- 200,000 a year, one for each vacuum suction cup.
- It surrounds the cup's soft rubber neck and stops it swelling, so that a fitting's head isn't pulled out through the neck.
- Datum: the flat rubber shoulder it lies on, 23 mm across; heights run up from there.
- Neck: 13.8 mm across, with a 6.5 mm hole, from 0 to 2.5 mm high, and 0.5 mm root radii at both ends.
- Above the neck: a rubber flange 20 mm across and 2.5 mm thick. It is folded and fed through this part at assembly, and afterwards keeps it in place.
- In the hole: a 7 mm stem, with a 9 mm head below the neck. The head must hold 50 N but still come out by hand.
- Outward pressure from the rubber: up to 2 MPa.
- Stay inside the shoulder's edge; 1.5 g at most; 5 to 70 °C.

The bore decides whether the head holds. Rubber keeps its volume, so the stem swells the neck to √(13.8² − 6.5² + 7²) = 14.0 mm and the head would swell it to 15.1 mm. A 14 mm bore fits snugly round the stem and resists the head, which can still be forced through by hand.

The ring is 2 mm high, which leaves 0.5 mm free under the flange, and 19.4 mm outside, so the flange covers it. Its section is 5.3 mm². At 2 MPa the hoop stress is 2 × 14 × 2 / (2 × 5.3) = 5.3 MPa, easy for PA6. Steel would weigh 2.2 g, over the limit; PA6 weighs 0.3 g.

Both bore edges are rounded by 0.5 mm. The lower one clears the neck's root radius, which a sharp corner would bite into, and both spare the folded flange as it is fed through. The ring is injection moulded in a two-plate tool, and the walls have 0.5 degrees of draft, with the wide face on top.

The part in FreeCAD (millimetres):

```python
"""Strengthening ring."""

import math

import FreeCAD as App
import Part
from FreeCAD import Vector

RING_D = 19.4
RING_BORE = 14
RING_H = 2
RING_EDGE_R = 0.5
RING_DRAFT = 0.5

# Both walls lean in towards the middle of the section at the bottom
inset = RING_H * math.tan(math.radians(RING_DRAFT))
outer = Part.makeCone(RING_D / 2 - inset, RING_D / 2, RING_H)
bore = Part.makeCone(RING_BORE / 2 + inset, RING_BORE / 2, RING_H)
ring = outer.cut(bore)

# Rounded bore edges lead the folded flange through and spare the neck
bore_edges = [
    e for e in ring.Edges
    if isinstance(e.Curve, Part.Circle) and e.Curve.Radius < (RING_D + RING_BORE) / 4
]
ring = ring.makeFillet(RING_EDGE_R, bore_edges)

result = ring
Part.show(result)
```
